Two of these uprights a year, one at each end of a portal that stands across a small track. Datum: middle of the foot; heights in mm.

- Floor plate, 5 thick, at 0 to 5, and a removable lid at 290 to 295. Each meets the upright with two tongues, 13 wide, centred 13 to either side of the middle.
- Two beam panels, 5 thick, with outer faces 32.5 to either side. They span 230 to 295 and have fingers 5 long at 230–241, 252–263 and 279–295.
- A shelf, 5 thick, with its underside at 227 and one tongue 12 wide in the middle.
- Two tabs, 18 wide, 37 high and 5 thick, glued flat to the middle of the outer face at 0 to 37 and 196 to 233. The upper one covers the end of the shelf's tongue.

The shelf carries wipers, which push the portal along the track with up to 10 N, shared by both uprights. The lid must lift straight up. It is used indoors, with some splashes of water-based lacquer.

Everything that meets this upright does so through a tongue or finger, or is glued flat to its face, so it becomes one flat panel: 5 mm plywood, 65 × 295 mm, cut by laser in one pass. The notches then set the portal's heights, and no jig is needed for gluing.

Each notch is 0.2 mm wider than its nominal size. The lid's two notches are open at the top, so it lifts out. The shelf has a closed slot, 12.2 × 5.2 mm, which carries it from below.

The panel's width lies along the track, the way the wipers push. Between notches 55 mm is left, and half the push at shelf height gives 5 × 227 / (5 × 55² / 6) = 0.5 MPa.

The edge notches carry on down to the foot, where nothing enters them. There is also a 10 mm hole, 34 mm up.

CAD program (CadQuery, mm):

```python
"""Portal leg, drawn lying flat: its height runs along y from the middle of the foot, its thickness along z.

RAIL_Z, TAB_Z and SHELF_Z count from the underside of the base, BASE_T below the foot.
"""

import cadquery as cq

PLY = 5
PLAY = 0.2  # of a finger in its notch
FINGER = 11
BASE_T = 10
RAIL_Z = 44
PORTAL_W = 65
PORTAL_H = 295
END_FINGER = 16
LEG_NOTCHES = [(0, END_FINGER), *((2 * END_FINGER + 2 * k * FINGER, 2 * END_FINGER + (2 * k + 1) * FINGER) for k in range(11)), (PORTAL_H - END_FINGER, PORTAL_H)]
LEG_TONGUES = [(-19.5, -6.5), (6.5, 19.5)]
TAB_H = 37
TAB_Z = 206
LEG_HOLE_D = 10  # level with the rails, behind the lower tab
SHELF_Z, SHELF_TONGUE = TAB_Z + TAB_H - PLY - 1, 12  # the upper tabs cover the shelf's tongues


def notches_across(plate, spans, y0, y1):
    """Takes notches or slots out of the plate, in a row along x."""
    for a, b in spans:
        notch = cq.Workplane("XY").moveTo((a + b) / 2, (y0 + y1) / 2).rect(b - a + PLAY, abs(y1 - y0)).extrude(PLY)
        plate = plate.cut(notch)
    return plate


def notches_up(plate, spans, x0, x1):
    """Takes notches or slots out of the plate, in a row along y."""
    for a, b in spans:
        notch = cq.Workplane("XY").moveTo((x0 + x1) / 2, (a + b) / 2).rect(abs(x1 - x0), b - a + PLAY).extrude(PLY)
        plate = plate.cut(notch)
    return plate


leg = cq.Workplane("XY").box(PORTAL_W, PORTAL_H, PLY, centered=(True, False, False))
for side in (-1, 1):
    leg = notches_up(leg, LEG_NOTCHES, side * PORTAL_W / 2, side * (PORTAL_W / 2 - PLY))
leg = notches_across(leg, LEG_TONGUES, 0, PLY)
leg = notches_across(leg, LEG_TONGUES, PORTAL_H - PLY, PORTAL_H)
leg = notches_across(leg, [(-SHELF_TONGUE / 2, SHELF_TONGUE / 2)], SHELF_Z - BASE_T, SHELF_Z - BASE_T + PLY + PLAY)
leg = leg.cut(cq.Workplane("XY").moveTo(0, RAIL_Z - BASE_T).circle(LEG_HOLE_D / 2).extrude(PLY))

result = leg
```
